- What it does: presses the upper part of a rubber curtain against a steel rail, at the front or rear of a mower's cutting chamber.
- Curtain: 990 mm wide, 5 mm thick, soft enough to creep out round a screw head.
- Rail: flat steel, at least 30 mm high, with M6 threads on one line at 90, 270 and 450 mm either side of the middle.
- Screws: M6 with heads 10.5 mm across.
- Load: about 200 N spread over the curtain's width in tall grass, an assumed figure.
- Wet grass, stones, and a curtain that is renewed from time to time.
- 600 a year, the same piece front and rear.

Screw heads alone would pull through the rubber, so a continuous bar spreads their grip over the curtain's whole 990 mm. Between screws the bar must not lift. Over a 180 mm gap, 200 N along the curtain gives a moment of 0.2 x 180² / 12 = 540 N mm. At a screw hole 17.4 mm of a 24 x 3 mm section is left, and the stress is about 21 MPa. Mild steel S235 does that easily.

The width of 24 mm keeps the bar within the 30 mm rail and leaves almost 7 mm beside each head. Holes of 6.6 mm forgive small errors in the line of threads.

It is lasered flat, with 3 mm corners that don't cut the rubber. Zinc plating suits a part that is taken off again: there is no paint to crack under the screw heads.

The model, in OpenSCAD:

```openscad
// Flap strip.

$fn = 96;

CLEAR_M6 = 6.6;  // ISO 273
FLAP_HALF = 495;
STRIP_W = 24;
STRIP_T = 3;
CORNER_R = 3;
FLAP_SCREW_XS = [-450, -270, -90, 90, 270, 450];

module flap_holes(d) {
    for (x = FLAP_SCREW_XS)
        translate([x, 0])
            circle(d = d);
}

linear_extrude(STRIP_T)
    difference() {
        offset(r = CORNER_R)
            square([2 * (FLAP_HALF - CORNER_R), STRIP_W - 2 * CORNER_R], center = true);
        flap_holes(CLEAR_M6);
    }
```
